A laser scanner looks out through a slot across a robot's nose. This piece shuts the slot off from the electrics. Datum: floor under the robot's centre; nose toward -x, z up; mm.

- The slot stays open from z 107 to 136, and the scanner needs a free half circle ahead.
- Scanner: axis x -436, y 0; head 52 across, z 104 to 133. The shell is lowered over it.
- Shell wall, inside: corners |x|+|y| = 714.9, nose R948.5 to x -489.5. It is of painted steel sheet.
- Deck's underside: z 154.5. A roof sheet meets this piece at z 136.
- Two posts support it from below at x -429, y ±186.
- Harness and lift motor lie behind x -417.
- Antenna lead: 6 mm grommet at y 62, z 144.
- A foot on the nose: 800 N.
- 300 a year.

Floor and back are one L of 1.5 mm DC01, laser-cut and bent once, so there is no seam at the slot's inner corner. The same steel as the shell welds and paints with it.

The back's face stands at x -421, 15 mm behind the scanner's axis. The half circle ahead is therefore free, and the harness is still clear. The floor's top is at z 107. Its front edge follows the shell's inside with 0.1 mm of play for the weld.

The scanner's head reaches back to x -410, past the back sheet. The opening therefore runs from the floor up the back to z 136, and keeps close to the head. In the floor it is a round of 57 mm about the scanner's axis and leaves 2.5 mm. In the back it is 49 mm wide up to z 112, where the head begins to taper, and narrows from there evenly to 35 mm at z 136; that leaves 2.7 mm beside the head and 3 mm over it. A plain slot 57 mm wide would leave 6 mm in the back at z 112 and 11 mm at the head's top, and spray and dust would pass there.

A lip of soft foam rubber, 2 mm thick, is stuck under the floor and behind the back after painting. It reaches in to the head all round and closes what is left; there it stays out of the half circle ahead, and 0.5 mm clear of the harness.

From z 110 up the back's ends go out to y ±293.7, 0.1 mm from the shell, and are welded to it. If they stopped at ±289.2, as the bend does, a slit of 3.3 mm would stay open at each end. The corner left open at each end of the bend is filled with weld.

The back goes on up to the deck. With roof, deck and the wall in front it closes a box beam across the nose, which spreads a foot's load to the posts close in front of it.

CAD program (CadQuery, mm):

```python
"""Slot liner. Floor and back of the scanner slot; the scanner's head stands in the opening at its middle."""

from math import cos, radians, sin, sqrt
import cadquery as cq


def polar(radius, angle):
    return radius * cos(radians(angle)), radius * sin(radians(angle))


HALF_WIDTH, SIDE_END, CORNER_CUT, CORNER_R = 344, 373, 81, 14
END_R, END_ANGLE = 950, 15
END_FLAT = (HALF_WIDTH - CORNER_CUT - END_R * sin(radians(END_ANGLE))) / cos(radians(END_ANGLE))
APEX = SIDE_END + CORNER_CUT + END_FLAT * sin(radians(END_ANGLE)) + END_R * (1 - cos(radians(END_ANGLE)))
SHELL_T = 1.5
DECK_TOP = 156
WALL_TOP = DECK_TOP - SHELL_T
SLOT_LOW, SLOT_TOP, SLOT_BACK, LINER_R = 107, 136, -421, 1.5
ANTENNA_AT = (-472, 62)
GROMMET_Z = 144
GROMMET_HOLE = 6
SCANNER_X = -436
SCANNER_HEAD = 52
HEAD_TAPER = 112  # the head narrows from here up
BACK_GAP = (49, 35)  # the opening's width in the back: up to the taper, and at the slot's top
WING_LOW = 110  # from here up the back's ends reach the shell


def nose_plan(inset):
    """The body's plan from x = 0 round the nose, drawn in by inset, up to the deck's top."""
    half, r, centre = HALF_WIDTH - inset, END_R - inset, APEX - END_R
    diagonal = SIDE_END + HALF_WIDTH - inset * sqrt(2)
    tx, ty = centre + polar(r, END_ANGLE)[0], polar(r, END_ANGLE)[1]
    dx, dy = polar(1, 90 + END_ANGLE)
    run = (diagonal - tx - ty) / (dx + dy)
    points = [(0, half), (diagonal - half, half), (tx + run * dx, ty + run * dy), (tx, ty)]
    return (
        cq.Workplane("XY")
        .polyline([(-x, y) for x, y in points])
        .threePointArc((-(centre + r), 0), (-tx, -ty))
        .polyline([(-x, -y) for x, y in reversed(points[:-1])], includeCurrent=True)
        .close()
        .extrude(DECK_TOP)
        .edges("|Z")
        .filter(lambda e: e.Center().x < -1 and abs(e.Center().y) > ty + 1)
        .fillet(CORNER_R - inset)
    )


BACK_HALF = SIDE_END + HALF_WIDTH - (SHELL_T + 0.1) * sqrt(2) + SLOT_BACK
LINER_HALF = BACK_HALF - LINER_R - 3  # the bend ends square; weld fills the corner that this leaves open

under, behind = SLOT_LOW - SHELL_T, SLOT_BACK + SHELL_T
outer_r = LINER_R + SHELL_T
liner = (
    cq.Workplane("XZ")
    .moveTo(-APEX, under)
    .lineTo(behind - outer_r, under)
    .tangentArcPoint((behind, under + outer_r), relative=False)
    .lineTo(behind, WALL_TOP)
    .lineTo(SLOT_BACK, WALL_TOP)
    .lineTo(SLOT_BACK, SLOT_LOW + LINER_R)
    .tangentArcPoint((SLOT_BACK - LINER_R, SLOT_LOW), relative=False)
    .lineTo(-APEX, SLOT_LOW)
    .close()
    .extrude(LINER_HALF, both=True)
    .intersect(nose_plan(SHELL_T + 0.1))
)
wings = cq.Workplane("XY", origin=(SLOT_BACK + SHELL_T / 2, 0, WING_LOW)).box(
    SHELL_T, 2 * BACK_HALF, WALL_TOP - WING_LOW, centered=(True, True, False)
)
liner = liner.union(wings)

head = cq.Workplane("XY").center(SCANNER_X, 0).circle((SCANNER_HEAD + 5) / 2).extrude(HEAD_TAPER)
wide, narrow = BACK_GAP[0] / 2, BACK_GAP[1] / 2
gap = (  # a foam lip closes what is left round the head
    cq.Workplane("YZ", origin=(SCANNER_X, 0, 0))
    .polyline([(-wide, 0), (wide, 0), (wide, HEAD_TAPER), (narrow, SLOT_TOP), (-narrow, SLOT_TOP), (-wide, HEAD_TAPER)])
    .close()
    .extrude(20)
)
lead = (  # the antenna's lead
    cq.Workplane("YZ", origin=(SLOT_BACK, ANTENNA_AT[1], GROMMET_Z))
    .circle(GROMMET_HOLE / 2)
    .extrude(4)
)

result = liner.cut(head).cut(gap).cut(lead)
```
